Each pool robot has two of these pinions, 40,000 a year, one passing the motor's drive to a wheel and one taking drive from a wheel to the brush. Starting from the outer face of the ball bearing beside it, an 8 mm shaft carries a fixed 3 × 14 mm cross pin centred at 3.5 mm and a retainer at 16.6 mm; the wheel's internal ring, 48 teeth of module 1.5 shifted outward by 0.55 module, lies at 8.8 to 19.5 mm with its axis 27 mm away. The bearing's inner ring, 10.6 mm across, turns with the shaft while its outer ring stands. Peak torque is 1.4 N m either way, under water, and there is 12.8 mm of radius before the wheel's hub.

An offset of 27 mm to a 48-tooth ring leaves 12 teeth for the pinion. That few would be undercut, so they are shifted outward by 0.35 module; the tips then reach 11 mm radius, inside the 12.8 mm available. 1.4 N m puts 156 N on the 7.5 mm of face that meet the ring, about 40 MPa at the root, which moulded acetal takes wet and without grease if the roots are rounded. From sharp corners acetal cracks under a load that reverses, so each root corner has a radius of 0.4 mm; with the axes 27 mm apart, the ring's tips stay 0.2 mm clear of it.

The hub has a slot, 16 × 3.2 mm and 5 mm deep, that slides over both ends of the cross pin. The pinion can therefore be pushed on after the pin is in. Each pin end presses on the slot with some 120 N. With 0.1 mm of play on each side the round pin stands slightly askew between the flat walls, so its tips touch first and at peak torque bed into the acetal: at some 80 MPa, a wedge 2.6 mm long, and 0.9 mm wide and 0.06 mm deep at the pin's tip. That adds half a degree of play each way, which does the drive no harm.

A small raised ring, 10.6 mm across, touches the bearing's inner ring only, so nothing rubs on the part that stands still. Six 2.8 mm holes core the hub for an even wall. The mould parts between hub and teeth.

The model, in CadQuery:

```python
"""Pinion."""

import math
import cadquery as cq

SIDES = (-1, 1)
RIB_DRAFT = 0.6
MODULE, PRESSURE, BACKLASH = 1.5, 20.0, 0.3
PINION_TEETH = 12
PINION_SHIFT = 0.35
ROOT_R = 0.4  # rounds the corners at the teeth's roots
FACE = 8.0
PIN_PHASE = 7.5
SHAFT_FIT = 8.2
PIN_D = 3.0
PIN_LONG = 14.0
PINION_PIN_X = 108.5
PINION_X = 105.1
PINION_HUB = 8.2
BEARING_RACE = 10.6


def tan(degrees):
    return math.tan(math.radians(degrees))


def polar(radius, degrees):
    return radius * math.cos(math.radians(degrees)), radius * math.sin(math.radians(degrees))


def gear(teeth, shift, z, face):
    """An involute gear with a tooth on +x, its roots rounded. Half the backlash is taken off each tooth's thickness."""
    pitch = MODULE * teeth / 2
    base = pitch * math.cos(math.radians(PRESSURE))
    tip, root = pitch + MODULE * (1 + shift), pitch - MODULE * (1.25 - shift)
    thick = math.pi * MODULE / 2 + 2 * shift * MODULE * tan(PRESSURE) - BACKLASH / 2

    def involute(r):
        return math.degrees(math.sqrt(max(r / base, 1) ** 2 - 1) - math.acos(min(base / r, 1)))

    def at(r, side, k):
        half = math.degrees(thick / (2 * pitch)) + involute(pitch) - involute(r)
        return polar(r, k * 360 / teeth + side * half)

    middle = (base + tip) / 2
    outline = cq.Workplane("XY", origin=(0, 0, z)).moveTo(*at(root, 1, -1))
    for k in range(teeth):
        outline = (
            outline.lineTo(*at(root, -1, k))
            .lineTo(*at(base, -1, k))
            .threePointArc(at(middle, -1, k), at(tip, -1, k))
            .lineTo(*at(tip, 1, k))
            .threePointArc(at(middle, 1, k), at(base, 1, k))
            .lineTo(*at(root, 1, k))
        )
    return (
        outline.close()
        .extrude(face)
        .edges("|Z")
        .filter(lambda e: math.hypot(e.Center().x, e.Center().y) < (root + base) / 2)  # the edges nearest the axis, two to a gap
        .fillet(ROOT_R)
    )


POCKET_DEEP, POCKET_HALF = PINION_PIN_X - PINION_X + PIN_D / 2 + 0.1, PIN_D / 2 + 0.1


def make_pinion(hub=20.6, start=0.4):
    """Both ends of the shaft's pin lie in a slot, with 1 to spare at each. z = 0 is the raised ring's face, 0.1 outside the bearing's;
    PINION_X and PINION_PIN_X are measured from the robot's middle."""
    body = (
        cq.Workplane("XZ")
        .polyline([
            (0, 0),
            (BEARING_RACE / 2, 0),  # touches the bearing's inner ring only
            (BEARING_RACE / 2, start),
            (hub / 2, start),
            (hub / 2 + (PINION_HUB - start) * tan(RIB_DRAFT), PINION_HUB),
            (0, PINION_HUB),
        ])
        .close()
        .revolve(360, (0, 0), (0, 1))
        .union(gear(PINION_TEETH, PINION_SHIFT, PINION_HUB, FACE))
    )
    pocket = (
        cq.Workplane("XY")
        .rect(PIN_LONG + 2, 2 * POCKET_HALF)
        .extrude(POCKET_DEEP)
        .rotate((0, 0, 0), (0, 0, 1), PIN_PHASE)
    )
    cores = (  # cored out for an even wall
        cq.Workplane("XY")
        .pushPoints([polar(7.2, PIN_PHASE + s * degrees) for s in SIDES for degrees in (45, 90, 135)])
        .circle(1.4)
        .extrude(PINION_HUB - 2)
    )
    shaft = cq.Workplane("XY").circle(SHAFT_FIT / 2).extrude(30)
    return body.cut(pocket).cut(cores).cut(shaft)


result = make_pinion()
```
